This is the fixed body of a 14 mm brushless motor on a racing drone. It carries the bearings and the wound stator. Heights are from the arm's top face, on the motor axis.

1. Arm: four M2 screws on a 9 mm circle, at 45° to the arm, reaching height 2.0.
2. Two ball bearings, 1.5 × 4 × 2, with outer faces at 0 and 6.
3. Stator: bore 5.04, 3 high, its underside at 2.8; coils reach down to 2.5. It is bonded on.
4. Three 0.4 mm wires drop from the coils 4.5 mm from the axis, side by side over 1.6 mm. They turn toward the arm at height 1. From 5.8 mm off the axis they run in a sleeve 4.6 mm wide, which takes up heights 0 to 2.
5. The rotor's ring, 12.7 inside and 14 outside, spins above height 2.4.
6. Loads: 7 mN m of peak torque and 0.7 N of axial thrust, at 35,000 rpm.
7. The coils heat up and need air from below.
8. Quantity: 12,000 a year.

At 35,000 rpm the two bearings must share one axis, so the part is turned, with tube and both seats cut in one chucking. 6061 machines well, carries heat from the coils to the arm, and can be tapped and anodised.

The tube is 5 mm outside. The seats are 3.99 mm for a light press on the 4 mm bearings, which leaves a wall of 0.5 mm. A 3.5 mm bore between them forms the step that both bearings stop against. A 5.8 mm shoulder at height 2.8 sets the stator's height.

The flange is 13.4 mm across and 2.1 mm high. That gives the screws 2 mm of thread, and leaves 0.3 mm under the rotor's ring. Its underside is milled away to a cross of four feet, 3.6 mm wide and 1.4 mm high, one at each screw. Air enters between the feet and rises through three 2.6 mm holes. On the arm's side the gap goes right through the flange, so the wires drop out without touching an edge.

The part in build123d (millimetres):

```python
"""Motor base."""

import math
from build123d import *

ARM_ANGLES = (45, 135, 315, 225)  # directions of the four feet, from +x; the arm runs off toward -x
M2 = 2
MOTOR_PCD = 9
MOTOR_R, FEET_H, FLANGE_TOP, FLANGE_R, FOOT_W = 7, 1.4, 2.1, 6.7, 3.6
TUBE_D, TUBE_TOP, SHOULDER_D, BORE_STEP_D, LEAD_IN = 5, 6, 5.8, 3.5, 0.1
FLANGE_VENT_D, FLANGE_VENT_R = 2.6, 4.6
BEARING = (1.5, 4, 2)  # 681X: bore, outside, width
BEARING_Z = (0, TUBE_TOP - BEARING[2])
SEAT_D = BEARING[1] - 0.01  # N7, a light press
STATOR_Z = 2.8


def outline(*corners):
    """A face through corners (x, y) or (x, y, radius)."""
    with BuildSketch(mode=Mode.PRIVATE) as face:
        with BuildLine():
            Polyline(*[c[:2] for c in corners], close=True)
        make_face()
        for x, y, radius in (c for c in corners if len(c) == 3):
            fillet(face.vertices().sort_by_distance((x, y, 0))[0], radius)
    return face.sketch


def turned(*corners):
    """The section (radius, z) of a piece that is revolved about z."""
    with BuildSketch(Plane.XZ) as section:
        add(outline(*corners))
    return section.sketch


def motor_feet():
    """The cross that the motor stands on."""
    with BuildSketch(mode=Mode.PRIVATE) as cross:
        for angle in ARM_ANGLES[:2]:
            Rectangle(2 * MOTOR_R + 2, FOOT_W, rotation=angle)
        fillet([v for v in cross.vertices() if math.hypot(v.X, v.Y) < FOOT_W], FLANGE_VENT_D / 2)
    return cross.sketch


seat, tube, c = SEAT_D / 2, TUBE_D / 2, LEAD_IN
with BuildPart() as base:
    revolve(turned((seat, c), (seat + c, 0), (FLANGE_R, 0), (FLANGE_R, FLANGE_TOP), (SHOULDER_D / 2, FLANGE_TOP), (SHOULDER_D / 2, STATOR_Z),
                   (tube, STATOR_Z), (tube, TUBE_TOP - c), (tube - c, TUBE_TOP), (seat + c, TUBE_TOP), (seat, TUBE_TOP - c), (seat, BEARING_Z[1]),
                   (BORE_STEP_D / 2, BEARING_Z[1]), (BORE_STEP_D / 2, BEARING[2]), (seat, BEARING[2])), Axis.Z)
    with BuildSketch():
        Circle(MOTOR_R)
        add(motor_feet(), mode=Mode.SUBTRACT)
    extrude(amount=FEET_H, mode=Mode.SUBTRACT)
    with BuildSketch():  # toward the arm the notch goes right through the flange, for the lead-outs
        add(outline((0, 0), (-MOTOR_R, MOTOR_R), (-MOTOR_R, -MOTOR_R)))
        add(motor_feet(), mode=Mode.SUBTRACT)
    extrude(amount=FLANGE_TOP, mode=Mode.SUBTRACT)
    with BuildSketch():
        with PolarLocations(FLANGE_VENT_R, 3, start_angle=-90, angular_range=270):
            Circle(FLANGE_VENT_D / 2)
        with PolarLocations(MOTOR_PCD / 2, 4, start_angle=45):
            Circle(M2 / 2)
    extrude(amount=FLANGE_TOP, mode=Mode.SUBTRACT)

result = base.part
```
